A servomotor turns the first axis of a robot arm through one pair of spur gears. This part is the small gear on the motor's shaft.

- Shaft: 32 mm diameter, 35 mm long from its shoulder, with a 10 × 8 mm parallel key, 28 mm long, sunk 5 mm. An M12 thread in its end takes a screw and a 40 mm washer.
- Mating gear: module 3, 85 teeth, 20° pressure angle, hardened. Its axis is 157.5 mm from the shaft's. Its teeth lie from 3 to 33 mm from the shoulder.
- Torque: 26 Nm rated, 62 Nm peak, in both directions.
- Speed: up to 5,230 rpm.
- Runs in gear oil.
- 1,500 a year.

The centre distance fixes the tooth count: 2 × 157.5 / 3 − 85 = 20 teeth. The pitch radius is 30 mm, so the peak torque puts 2.1 kN on the teeth. Over the mating gear's 30 mm face that bends them with roughly 70 MPa.

Wear at 5,230 rpm matters more than strength. The gear is therefore 16MnCr5, turned, broached, hobbed and case hardened, with its bore ground afterwards to run true on the shaft.

It is 36 mm wide. That covers the mating teeth with 3 mm to spare at each end, and stands 1 mm past the shaft's end, so the washer clamps the gear and not the shaft. The keyway's top lies 19.2 mm from the axis and the tooth roots at 26.25 mm, which leaves 6.4 mm of metal at the keyway's corners. The teeth are thinned by 0.15 mm for backlash.

The part in CadQuery (millimetres):

```python
"""A1 pinion."""

import math
import cadquery as cq

KEYS = {14: (5, 5, 3), 17: (5, 5, 3), 24: (8, 7, 4), 30: (6, 4, 2.5), 32: (10, 8, 5), 40: (8, 5, 3), 60: (8, 5, 3)}  # DIN 6885, the low form on tubes: width, height, depth in the shaft
CHAMFER = 0.5
MAIN_MOTOR_SHAFT = 32
GEAR_MODULE = 3
PINION_TEETH = 20
PINION_WIDTH = 36
BACKLASH = 0.15


def polar(r, angle):
    return r * math.cos(math.radians(angle)), r * math.sin(math.radians(angle))


def keyway_top(d):
    return d / 2 + KEYS[d][1] - KEYS[d][2] + 0.2


def keyway(d, length):
    top = keyway_top(d)
    return cq.Workplane("XY").center(top / 2, 0).rect(top, KEYS[d][0]).extrude(length)


def bore(d, length):
    """A bore along Z, chamfered at both ends."""
    r = d / 2
    return (
        cq.Workplane("XZ")
        .polyline([(0, 0), (r + CHAMFER, 0), (r, CHAMFER), (r, length - CHAMFER), (r + CHAMFER, length), (0, length)])
        .close()
        .revolve(360, (0, 0), (0, 1))
    )


def half_tooth(module, teeth, r, backlash=BACKLASH):
    """Half the angle of a 20 degree involute tooth at radius r."""
    involute = lambda a: math.tan(a) - a
    pitch_r, pressure = module * teeth / 2, math.radians(20)
    flank = math.acos(min(pitch_r * math.cos(pressure) / r, 1))
    return math.degrees((math.pi * module / 2 - backlash) / (2 * pitch_r) + involute(pressure) - involute(flank))


def spur(module, teeth, addendum=1, backlash=BACKLASH):
    root, tip = module * (teeth / 2 + addendum - 2.25), module * (teeth / 2 + addendum)
    flank = [(r, half_tooth(module, teeth, r, backlash)) for r in (root + (tip - root) * k / 6 for k in range(7))]
    outline = cq.Workplane("XY").moveTo(*polar(root, -flank[0][1]))
    for at in (360 * k / teeth for k in range(teeth)):
        up, down = [polar(r, at - a) for r, a in flank], [polar(r, at + a) for r, a in flank[::-1]]
        outline = (
            outline.spline(up[1:], includeCurrent=True)
            .threePointArc(polar(tip, at), down[0])
            .spline(down[1:], includeCurrent=True)
            .threePointArc(polar(root, at + 180 / teeth), polar(root, at + 360 / teeth - flank[0][1]))
        )
    return outline.close()


result = (
    spur(GEAR_MODULE, PINION_TEETH)
    .extrude(PINION_WIDTH)
    .cut(bore(MAIN_MOTOR_SHAFT, PINION_WIDTH))
    .cut(keyway(MAIN_MOTOR_SHAFT, PINION_WIDTH))
)
```
